We need the pressure relief for a sealed 3.2 V lithium iron phosphate cell. It closes an opening in the aluminium 3003 lid and must open once, upwards, when the gas inside reaches 0.4 to 0.8 MPa.

Take the lid's underside as datum. An oval seat with full-round ends, 31.4 × 19.4 mm, is sunk 0.4 mm into it. Above the seat the opening narrows to 26.4 × 14.4 mm. It runs up for 3 mm and then leads into a duct, under a thin film that lifts off easily.

The part sits flush with the underside and stays gas-tight against the lid for 15 years at −20 to 55 °C, with carbonate electrolyte below it. Free as much of the opening as you can, but no loose piece may fly into the duct. We build 10 million cells a year, with one relief in each.

The relief must tear inside a narrow pressure band and keep hold of what it tears. I blank it from 0.4 mm aluminium 1050-H14, which fills the seat's depth, welds to the lid and is soft enough to coin very thin. The blank is 31.36 × 19.36 mm, so only 0.02 mm a side is left for the laser seam.

A 60° V score in the upper face leaves 0.04 mm of metal round an oval panel of 24.8 × 12.8 mm, or 282 mm². Coining hardens this metal past H18, to as much as 103 MPa of shear strength. With 58 mm of score, it would then tear at 103 × 58 × 0.04 / 282 = 0.85 MPa, above the band, so the disc must be annealed after coining, before it is welded in. That leaves about 62 MPa, and it tears at 62 × 58 × 0.04 / 282 = 0.51 MPa. With 0.035 or 0.045 mm left, that becomes 0.45 or 0.57 MPa, still in the band, but 0.03 mm would give 0.38 MPa, so the coining depth must hold to 0.005 mm. Burst tests must confirm it.

The score's mouth lies 0.5 mm inside the lid's opening, so the lid doesn't support the thin metal. On one long side 6 mm stays unscored, as the hinge.

CAD program (build123d, mm):

```python
"""Burst disc."""

from build123d import *

SEAM_GAP = 0.02  # a side, at the laser seams
VENT_L = 31.4
VENT_W = 19.4
DISC_T = 0.4
SCORE_INSET, SCORE_LEFT, SCORE_ROOT, SCORE_ANGLE, HINGE_L = 3.3, 0.04, 0.1, 60, 6
UP = (Align.CENTER, Align.CENTER, Align.MIN)


def vent_oval(inset=0):
    with BuildSketch() as outline:
        SlotOverall(VENT_L - 2 * inset, VENT_W - 2 * inset, rotation=90)
    return outline.sketch


depth = DISC_T - SCORE_LEFT
with BuildPart() as score:
    for side, mode in ((-1, Mode.ADD), (1, Mode.SUBTRACT)):
        with BuildSketch(Plane.XY.offset(SCORE_LEFT)):
            add(vent_oval(SCORE_INSET + side * SCORE_ROOT / 2))
        extrude(amount=depth, taper=side * SCORE_ANGLE / 2, mode=mode)
    with Locations((VENT_W / 2, 0)):
        Box(VENT_W, HINGE_L, DISC_T, align=UP, mode=Mode.SUBTRACT)
with BuildPart() as disc:
    extrude(vent_oval(SEAM_GAP), DISC_T)
    add(score.part, mode=Mode.SUBTRACT)

result = disc.part
```
